This is the body of a hobby servo, on which all else is located. Datum: case centre; y toward the lead, z from the servo's underside (mm).

- Top case at z 24: 19.6 × 40.5 outside, 17.5 wide inside. Cover at z 4: 20.0 × 40.9.
- Motor, y −10: Ø17, face z 22, boss Ø5 × 1.3, pinion Ø3.8 to z 25.6.
- Potentiometer, y 10.25: 11 square, face z 21, collar Ø6 × 1.1, shaft Ø3; screw at y 2.35, through an ear whose top is at z 17.5.
- Upright Ø1.5 pins: y −1 from z 22.5; y −10 from z 26.5.
- First gear, y −1: Ø15.4, z 24.3–25.2, cup Ø4 × 0.25 in its underside, fitted before its pin.
- Second gear, y −10: hollow Ø7.8, z 25.65–29.1.
- Output gear, y 10.25: bore Ø5.4 from z 26.1, side load 45 N.
- Board 15.4 wide, top z 5.
- Ø2 screws at ±7.6, ±18.1.
- Grommet neck 6 × 3.4, squeezed to 3, at z 3.3.
- 200,000 a year.

So many seats in one piece, at this volume, call for injection moulding; ABS holds size well. The mould parts at the lower seam. Walls are 1.05 mm, and core and cavity share 0.55° of draft, so the thickness stays even.

The second pin stands on the motor's axis, where the pinion needs a hole. A bridge, Ø7 outside and Ø4.8 inside, spans it and carries the pin in a post up to z 29.05. The bridge is open toward the first gear. Both pin holes are Ø1.48, for a press fit.

The output turns on a hollow Ø5.34 spigot with a shoulder at z 26.05, ribbed to three walls. A flat on its foot leaves 0.76 mm beside the first gear, which must shift 0.6 mm to slip under the post.

Crush ribs at Ø4.9 centre the motor's boss. The potentiometer's collar has a Ø6.05 seat, and two ribs stop its body from turning.

The part in build123d (millimetres):

```python
"""Middle case."""

import math
from collections import namedtuple
from build123d import *

CASE_W = 19.6
CASE_L = 40.5
CORNER_R = 1.2
SEAM_LOW = 4
SEAM_HIGH = 24
DRAFT, BOSS_DRAFT, PIN_DRAFT = 0.55, 1, 0.6
WALL = 1.05
DECK = 1.3
LIP_W, LIP_H, LIP_PLAY, LIP_BREAK = 0.9, 0.8, 0.03, 8.5  # locating lips at both seams
LEAD_IN = 0.3
CRUSH, CRUSH_W, CRUSH_RIBS = 0.1, 0.4, 6  # crush ribs: interference across, width, and number in a round seat
FLARE = (SEAM_HIGH - SEAM_LOW) * math.tan(math.radians(DRAFT))
BASE_W, BASE_L, BASE_R = CASE_W + 2 * FLARE, CASE_L + 2 * FLARE, CORNER_R + FLARE
DECK_UNDER = SEAM_HIGH - DECK
INNER_R, INNER_RIB = 0.35, 1.2  # inside corners and ribs
SCREW_X, SCREW_Y = 7.6, 18.1
SCREW_HOLE = 2.2
PILOT_D = 1.55
POST_R = 2.1
CORNER_FREE = 2.4  # lips and board keep this far from a screw's axis
SCREWS = [(sx * SCREW_X, sy * SCREW_Y) for sx in (-1, 1) for sy in (-1, 1)]
Stage = namedtuple("Stage", "module pinion wheel angle shift face backlash favour")
STAGE_1 = Stage(0.3, 10, 50, angle=20, shift=0.38, face=0.9, backlash=0.06, favour=0)  # module 0.3 is the finest hob
STAGE_2 = Stage(0.3, 10, 50, angle=20, shift=0.38, face=1.6, backlash=0.04, favour=0)
STAGE_4 = Stage(0.5, 13, 32, angle=25, shift=0.1, face=4.5, backlash=0.03, favour=-0.06)
OUT_Y = CASE_L / 2 - 10
MID_Y = OUT_Y - STAGE_4.module * (STAGE_4.pinion + STAGE_4.wheel) / 2
MOTOR_Y = MID_Y - STAGE_1.module * (STAGE_1.pinion + STAGE_1.wheel) / 2
THRUST_GAP = 0.05
GEAR_GAP, STAGE_4_MESH = 0.45, 4  # between wheels that overlap, and the width that carries in the last stage
GEAR_1_Z = SEAM_HIGH + 0.3  # undersides
GEAR_2_Z = GEAR_1_Z + STAGE_1.face + GEAR_GAP
GEAR_3_Z = GEAR_2_Z + STAGE_2.face + GEAR_GAP
OUT_Z = GEAR_3_Z + STAGE_4_MESH - STAGE_4.face
CUP_H = 0.25
HAT_ROOM_H = 3.45
PIN_D = 1.5
PIN_GRIP = 0.02
PIN_LEAD = 0.15
LONG_PIN_Z = 22.5
SHORT_PIN_Z = 26.5
PIN_BOSS_D = 3.7
BRIDGE_D, BRIDGE_ROOM_D, BRIDGE_UNDER, BRIDGE_TOP = 7, 4.8, 25.9, 27.1  # carries the short pin over the motor pinion
BRIDGE_WALL_END, BRIDGE_ROOF_END = 1, 1.65  # from the motor axis toward gear 1
HUB_D = 8.8
HUB_DROP = 1.1
HUB_BORE, SPIGOT_PLAY, SPIGOT_TOP = 5.4, 0.06, 28.5  # lower bearing, on a spigot of the deck
SPIGOT_FOOT_D, SPIGOT_FLAT, SPIGOT_STEP = 6.8, 2.8, OUT_Z - HUB_DROP - THRUST_GAP  # its shoulder, on which the hub rests
MOTOR_D = 17
MOTOR_SEAT = 22
MOTOR_BOSS_D = 5
MOTOR_BOSS_H = 1.3
SEAT_PLAY, SEAT_RING_D, SADDLE_Z, SADDLE_ANGLE = 0.2, 7.4, 14, 48
POT_W = 11
POT_H = 4.5
POT_COLLAR_D = 6
POT_COLLAR_H = 1.1
POT_SEAT = 21
POT_SHAFT_D = 3
POT_SHAFT_FREE = 0.4
POT_EAR = 7.9
POT_EAR_T = 1
POT_PILOT_TOP = 23.1
POT_PLAY, POT_KEY_X, POT_KEY_H = 0.05, 3.3, 1.2  # in its seat, and the two ribs that clock it
BOARD_W = 15.4
BOARD_T = 1
BOARD_TOP, BOARD_RIB_X, BOARD_PLAY, BOARD_GUIDE = SEAM_LOW + BOARD_T, 6.6, 0.3, 0.1  # play above and below it, and at each edge
LEAD_Z = 3.3  # under the board, and so low that the servo tilts into the standard 41.5 x 20.5 opening
NECK_W, NECK_H, NECK_L, NECK_DRAFT = 6, 3, WALL + 0.05, 3
Z = (0, 0, 1)
UP = (Align.CENTER, Align.CENTER, Align.MIN)
DOWN = (Align.CENTER, Align.CENTER, Align.MAX)


def level(z):
    """A sketch plane at height z, looking up."""
    return Plane.XY.offset(z)


def under(z):
    """A sketch plane at height z, looking down, with y as in the case."""
    return Plane((0, 0, z), x_dir=(-1, 0, 0), z_dir=(0, 0, -1))


def polar(radius, angle):
    return radius * math.cos(angle), radius * math.sin(angle)


def bore(diameter, z0, z1, mouths, lead=LEAD_IN, draft=0):
    """A cutter for a round hole from z0 to z1, with a lead-in at each height in mouths. With draft it narrows upward; diameter holds halfway."""
    lean = (z1 - z0) / 2 * math.tan(math.radians(draft))
    r0, r1 = diameter / 2 + lean, diameter / 2 - lean
    low = [(r0 + lead, z0), (r0, z0 + lead)] if z0 in mouths else [(r0, z0)]
    high = [(r1, z1 - lead), (r1 + lead, z1)] if z1 in mouths else [(r1, z1)]
    with BuildPart() as cutter:
        with BuildSketch(Plane.XZ):
            Polygon((0, z0), *low, *high, (0, z1), align=None)
        revolve(axis=Axis.Z)
    return cutter.part


def ribbed_seat(diameter, z0, z1):
    """A cutter for a seat that opens downward, in which crush ribs grip and centre a piece of this diameter."""
    with BuildPart() as cutter:
        add(bore(diameter + SEAT_PLAY, z0, z1, [z0]))
        with BuildSketch(level(z0 + LEAD_IN)):
            with PolarLocations(diameter / 2, CRUSH_RIBS):
                Rectangle(CRUSH_W, CRUSH_W)
            Circle((diameter - CRUSH) / 2, mode=Mode.SUBTRACT)
        extrude(amount=z1 - z0 - LEAD_IN, mode=Mode.SUBTRACT)
    return cutter.part


def lip(width, length, z):
    """The locating lip, standing at height z, that enters a case of this outer size; it stops short of the screw bosses."""
    inset = 2 * (WALL + LIP_PLAY)
    with BuildPart() as ring:
        Box(width - inset, length - inset, LIP_H, align=UP)
        Box(width - inset - 2 * LIP_W, length - inset - 2 * LIP_W, LIP_H, align=UP, mode=Mode.SUBTRACT)
        chamfer(ring.edges().group_by(Axis.Z)[-1], LEAD_IN)
        with Locations(*SCREWS):
            Box(2 * CORNER_FREE, 2 * CORNER_FREE, LIP_H, align=UP, mode=Mode.SUBTRACT)
    return Pos(0, 0, z) * ring.part


def motor_room():
    """The hollow of the middle case, with a screw tube in each corner."""
    rise = DECK_UNDER - SEAM_LOW
    with BuildPart() as room:
        with BuildSketch(level(SEAM_LOW)):
            Rectangle(BASE_W - 2 * WALL, BASE_L - 2 * WALL)
        extrude(amount=rise, taper=DRAFT)
        fillet(room.edges().group_by(Axis.Z)[-1], INNER_R)
        with Locations(*[(x, y, SEAM_LOW) for x, y in SCREWS]):
            Cone(POST_R, POST_R + rise * math.tan(math.radians(DRAFT)), rise, align=UP, mode=Mode.SUBTRACT)
    return room.part


def pinion_room():
    """The hollow under the bridge, about the motor's axis."""
    return bore(BRIDGE_ROOM_D, MOTOR_SEAT, BRIDGE_UNDER, [], draft=BOSS_DRAFT)


def neck_outline(height):
    """The grommet's neck and its notch, about the lead: widest at the seam."""
    seam, lean = SEAM_LOW - LEAD_Z, math.tan(math.radians(NECK_DRAFT))
    side = [(NECK_W / 2 - abs(z - seam) * lean, z) for z in (-height / 2, seam, height / 2)]
    with BuildSketch() as neck:
        Polygon(*side, *[(-x, z) for x, z in reversed(side)], align=None)
    return neck.sketch


def grommet_notch():
    """A cutter for the notch that the middle case and the cover share"""
    with BuildPart() as cutter:
        with BuildSketch(Plane((0, BASE_L / 2, LEAD_Z), x_dir=(1, 0, 0), z_dir=(0, -1, 0))):
            add(neck_outline(NECK_H))
        extrude(amount=NECK_L + WALL / 2, both=True)
    return cutter.part


waist, collar_top = (SEAM_LOW + SEAM_HIGH) / 2, POT_SEAT + POT_COLLAR_H + SEAT_PLAY
pot_screw_y, ear_top = OUT_Y - POT_EAR, POT_SEAT - POT_H + POT_EAR_T
with BuildPart() as case:
    with BuildSketch(level(SEAM_LOW)):
        RectangleRounded(BASE_W, BASE_L, BASE_R)
    extrude(amount=SEAM_HIGH - SEAM_LOW, taper=DRAFT)
    add(motor_room(), mode=Mode.SUBTRACT)
    # Screw holes, cored from both ends
    with Locations(*[(x, y, waist) for x, y in SCREWS]):
        Cone(SCREW_HOLE / 2, (SCREW_HOLE + FLARE) / 2, SEAM_HIGH - waist, align=UP, mode=Mode.SUBTRACT)
        Cone((SCREW_HOLE + FLARE) / 2, SCREW_HOLE / 2, waist - SEAM_LOW, align=DOWN, mode=Mode.SUBTRACT)
    # Saddle for the motor, tied to both walls
    saddle_r = (MOTOR_D + SEAT_PLAY) / 2
    end_x, end_y = polar(saddle_r, math.radians(90 - SADDLE_ANGLE))
    back_x = math.sqrt((saddle_r + INNER_RIB) ** 2 - (end_y + INNER_RIB) ** 2)
    wall_x, tie_y, tie_back = CASE_W / 2 - WALL / 2, MOTOR_Y + end_y, MOTOR_Y + end_y + INNER_RIB
    with BuildSketch(under(DECK_UNDER)):
        with BuildLine():
            ThreePointArc((-end_x, tie_y), (0, MOTOR_Y + saddle_r), (end_x, tie_y))
            Polyline((end_x, tie_y), (wall_x, tie_y), (wall_x, tie_back), (back_x, tie_back))
            ThreePointArc((back_x, tie_back), (0, MOTOR_Y + saddle_r + INNER_RIB), (-back_x, tie_back))
            Polyline((-back_x, tie_back), (-wall_x, tie_back), (-wall_x, tie_y), (-end_x, tie_y))
        make_face()
    extrude(amount=DECK_UNDER - SADDLE_Z, taper=PIN_DRAFT)
    # Seats of motor and potentiometer and the foot of the long pin
    with BuildSketch(under(DECK_UNDER)):
        with Locations((0, MOTOR_Y)):
            Circle(SEAT_RING_D / 2)
        with Locations((0, MID_Y)):
            Circle(PIN_BOSS_D / 2)
    extrude(amount=DECK_UNDER - MOTOR_SEAT)
    with BuildSketch(under(DECK_UNDER)):
        with Locations((0, OUT_Y)):
            Circle(POT_COLLAR_D / 2 + INNER_RIB)
    extrude(amount=DECK_UNDER - POT_SEAT, taper=BOSS_DRAFT)
    # Boss of the potentiometer's screw and its tie to the saddle
    with BuildSketch(under(DECK_UNDER)):
        with Locations((0, pot_screw_y)):
            Circle(POST_R)
            Rectangle(INNER_RIB, pot_screw_y - MID_Y - INNER_RIB / 4, align=(Align.CENTER, Align.MAX))
    extrude(amount=DECK_UNDER - ear_top, taper=BOSS_DRAFT)
    with Locations((0, pot_screw_y)):
        add(bore(PILOT_D, ear_top, POT_PILOT_TOP, [ear_top], draft=PIN_DRAFT), mode=Mode.SUBTRACT)
    # Two ribs from the end wall that clock the potentiometer
    key_y, key_z, wall_y = OUT_Y + POT_W / 2 + POT_PLAY, POT_SEAT - POT_KEY_H, CASE_L / 2 - WALL / 2
    with BuildSketch(under(DECK_UNDER)):
        with Locations((-POT_KEY_X, key_y), (POT_KEY_X, key_y)):
            Rectangle(INNER_RIB, wall_y - key_y, align=(Align.CENTER, Align.MIN))
    extrude(amount=DECK_UNDER - key_z, taper=PIN_DRAFT)
    chamfer(case.edges().filter_by(Axis.X).filter_by_position(Axis.Z, key_z - 0.01, key_z + 0.01).group_by(Axis.Y)[0], LEAD_IN)
    # Side ribs: their feet guide the board's edges, their steps catch it in a knock
    guide_x, step_z = BOARD_W / 2 + BOARD_GUIDE, BOARD_TOP + BOARD_PLAY
    with BuildSketch(under(DECK_UNDER)):
        with Locations(*[(side * (BOARD_RIB_X + wall_x) / 2, OUT_Y) for side in (-1, 1)]):
            Rectangle(wall_x - BOARD_RIB_X, INNER_RIB)
    extrude(amount=DECK_UNDER - SEAM_LOW, taper=DRAFT)
    with BuildSketch(Plane.XZ.offset(-OUT_Y)):
        Polygon((0, SEAM_LOW), (guide_x + LEAD_IN, SEAM_LOW), (guide_x, SEAM_LOW + LEAD_IN), (guide_x, step_z), (0, step_z), align=None)
        mirror(about=Plane.YZ)
    extrude(amount=INNER_RIB, both=True, mode=Mode.SUBTRACT)
    # Lip for the top case, broken where gear 1 passes
    add(lip(CASE_W, CASE_L, SEAM_HIGH))
    with Locations((0, MID_Y, SEAM_HIGH)):
        Box(CASE_W, LIP_BREAK, LIP_H, align=UP, mode=Mode.SUBTRACT)
    # Bridge over the motor pinion, open toward gear 1, with the socket of the short pin
    bridge_seat = GEAR_2_Z + HAT_ROOM_H - THRUST_GAP
    with BuildSketch(level(SEAM_HIGH)):
        with Locations((0, MOTOR_Y)):
            Circle(BRIDGE_D / 2)
        with Locations((0, MOTOR_Y + BRIDGE_WALL_END)):
            Rectangle(BRIDGE_D, BRIDGE_D, align=(Align.CENTER, Align.MIN), mode=Mode.SUBTRACT)
    extrude(amount=BRIDGE_TOP - SEAM_HIGH, taper=BOSS_DRAFT)
    with Locations((0, MOTOR_Y)):
        add(ribbed_seat(MOTOR_BOSS_D, MOTOR_SEAT, MOTOR_SEAT + MOTOR_BOSS_H + SEAT_PLAY), mode=Mode.SUBTRACT)
        add(pinion_room(), mode=Mode.SUBTRACT)
    with Locations((0, MOTOR_Y, BRIDGE_UNDER)):
        Cylinder(BRIDGE_ROOF_END, bridge_seat - BRIDGE_UNDER, align=UP)
    with Locations((0, MOTOR_Y)):
        add(bore(PIN_D - PIN_GRIP, SHORT_PIN_Z, bridge_seat, [bridge_seat], PIN_LEAD), mode=Mode.SUBTRACT)
    # Thrust face and socket of the long pin
    thrust = GEAR_1_Z + CUP_H - THRUST_GAP
    with Locations((0, MID_Y, SEAM_HIGH)):
        Cylinder(PIN_BOSS_D / 2, thrust - SEAM_HIGH, align=UP)
    with Locations((0, MID_Y)):
        add(bore(PIN_D - PIN_GRIP, LONG_PIN_Z, thrust, [thrust], PIN_LEAD), mode=Mode.SUBTRACT)
    # Hollow spigot on which the output gear turns, with a rib to each side wall and to the end wall
    for way, half in (((1, 0, 0), CASE_W / 2), ((0, 1, 0), CASE_L / 2 - OUT_Y), ((-1, 0, 0), CASE_W / 2)):
        reach = half - WALL - LIP_PLAY - LEAD_IN
        with BuildSketch(Plane((0, OUT_Y, 0), x_dir=way, z_dir=Vector(way).cross(Vector(Z)))):
            Polygon((0, SEAM_HIGH), (reach, SEAM_HIGH), (reach, SEAM_HIGH + LIP_H), (HUB_D / 2, SPIGOT_STEP - GEAR_GAP), (0, SPIGOT_STEP - GEAR_GAP), align=None)
        extrude(amount=INNER_RIB / 2, both=True)
    with BuildSketch(level(SEAM_HIGH)):
        with Locations((0, OUT_Y)):
            Circle(SPIGOT_FOOT_D / 2)
        with Locations((0, OUT_Y - SPIGOT_FLAT)):  # the flat lets gear 1 in
            Rectangle(SPIGOT_FOOT_D, SPIGOT_FOOT_D, align=(Align.CENTER, Align.MAX), mode=Mode.SUBTRACT)
    extrude(amount=SPIGOT_STEP - SEAM_HIGH, taper=BOSS_DRAFT)
    with Locations((0, OUT_Y, SPIGOT_STEP)):
        Cylinder((HUB_BORE - SPIGOT_PLAY) / 2, SPIGOT_TOP - SPIGOT_STEP, align=UP)
    chamfer(case.edges().filter_by_position(Axis.Z, SPIGOT_TOP, SPIGOT_TOP), LEAD_IN)
    with Locations((0, OUT_Y)):
        add(bore(POT_COLLAR_D + POT_PLAY, POT_SEAT, collar_top, [POT_SEAT]), mode=Mode.SUBTRACT)
        add(bore(POT_SHAFT_D + POT_SHAFT_FREE, collar_top, SPIGOT_TOP, [collar_top], draft=PIN_DRAFT), mode=Mode.SUBTRACT)
    add(grommet_notch(), mode=Mode.SUBTRACT)

result = case.part
```
